- Closes the lower opening of a cabinet door from inside, behind a lock cylinder. Rain that passes the cylinder must not enter the cabinet (IP65).
- Datum: centre of the opening, door's outer face; depths are to the rear.
- Door: 1.2 to 4 mm thick; opening 37.5 wide, 43 high.
- Cylinder: reaches depth 13, and swings outwards when the handle is lifted.
- Dish's posts: 7.4 across, at x ±14.75, y ±17.5, ending at depth 12. Screws 3.5 x 16 with 7.2 mm sealing washers, 1 thick.
- Foam frame against the door: 50 square, 3 wide, 2 thick; squeeze 25 to 40%.
- Depth limit 40.
- -30 to 70 °C; 50,000 a year.

A closed box with no hole but the four for the screws is the surest barrier, and it moulds in one piece in PA6-GF30.

Inside it is 44 square, the same as the foam frame, and 17.3 deep. On a 1.2 mm door the floor lies at depth 18.5, which leaves 5.5 behind the cylinder. On a 4 mm door the outside reaches depth 24.

The foam lies in a step 1.4 deep, so the door squeezes it by 0.6, or 30%, and the plastic rim takes the rest of the clamping force. The rim is 54 square and 4.8 deep to stay flat between the screws.

The posts end well inside the box, so the screws sit in wells, 7.8 across to take the sealing washers. Each seat is 2.4 thick. On a 1.2 mm door it stops 0.2 short of its post, so the screws always pull the cap onto the foam.

The part in CadQuery (millimetres):

```python
"""Cap.

The origin is the middle of the cap's front, which rests on the door's inner face; z points out of the door.
CAP_POST_END and CAP_END count from the door's outer face. DOOR_GAP is 0.2 less than the thinnest door,
so that the seats stop short of the posts.
"""

from math import radians, tan
import cadquery as cq

DRAFT = 1
DOOR_GAP = 1
POST_X = 14.75
CAP_POST_Y = 17.5
CAP_POST_END = -12
CAP_WELLS = [(sx * POST_X, sy * CAP_POST_Y) for sx in (1, -1) for sy in (1, -1)]
FIX_HOLE = 4.2
GASKET = 50
GASKET_WEB = 3
GASKET_R = 2.5
GROOVE_DEPTH = 1.4
GROOVE_PLAY = 0.15
CAP_LIP, CAP_LIP_T, CAP_RIM, CAP_RIM_T, CAP_BOX, CAP_END = 52.8, 0.4, 54, 4.8, 49.4, -21
CAP_FLOOR, SEAT_T, WELL_D = 2.7, 2.4, 7.8


def lean(depth, angle=DRAFT):
    return depth * tan(radians(angle))


def front(z):
    return cq.Plane((0, 0, z), (1, 0, 0), (0, 0, 1))


def rear(z):
    """A plane that faces into the cabinet, y still up."""
    return cq.Plane((0, 0, z), (-1, 0, 0), (0, 0, -1))


def block(plane, size, r, length, taper=DRAFT):
    """A drafted square block with rounded corners."""
    profile = cq.Sketch().rect(size, size).vertices().fillet(r)
    return cq.Workplane(plane).placeSketch(profile).extrude(length, taper=taper)


def pegs(plane, places, d, length, taper=DRAFT):
    """Drafted round bosses or holes."""
    peg = cq.Solid.makeCone(d / 2, d / 2 - lean(length, taper), length)
    return cq.Workplane(plane).pushPoints(places).eachpoint(peg, combine=False)


depth, seat = -CAP_END - DOOR_GAP, -CAP_POST_END - DOOR_GAP
room, rebate = GASKET - 2 * GASKET_WEB, GASKET + 2 * GROOVE_PLAY

cap = (
    block(rear(-CAP_LIP_T), CAP_RIM, 4, CAP_RIM_T - CAP_LIP_T)
    .faces("<Z").edges().fillet(0.5)
    .union(block(front(-CAP_LIP_T), CAP_LIP, 3.4, CAP_LIP_T))
    .union(block(rear(-CAP_RIM_T), CAP_BOX, 3, depth - CAP_RIM_T))
    .faces("<Z").edges().fillet(0.6)
)
cavity = block(rear(0), room, 2, depth - CAP_FLOOR).faces("<Z").edges().fillet(0.6)
cap = cap.cut(cavity)
cap = cap.cut(block(rear(0), rebate, GASKET_R + GROOVE_PLAY, GROOVE_DEPTH, taper=0))

# wells for the screws' heads
cap = cap.union(pegs(front(CAP_FLOOR - depth), CAP_WELLS, WELL_D + 3.4, depth - CAP_FLOOR - seat))
cap = cap.cut(pegs(front(-depth), CAP_WELLS, WELL_D, depth - seat - SEAT_T))
cap = cap.cut(
    cq.Workplane(rear(-seat)).pushPoints(CAP_WELLS).circle(FIX_HOLE / 2).extrude(SEAT_T)
)

result = cap
```
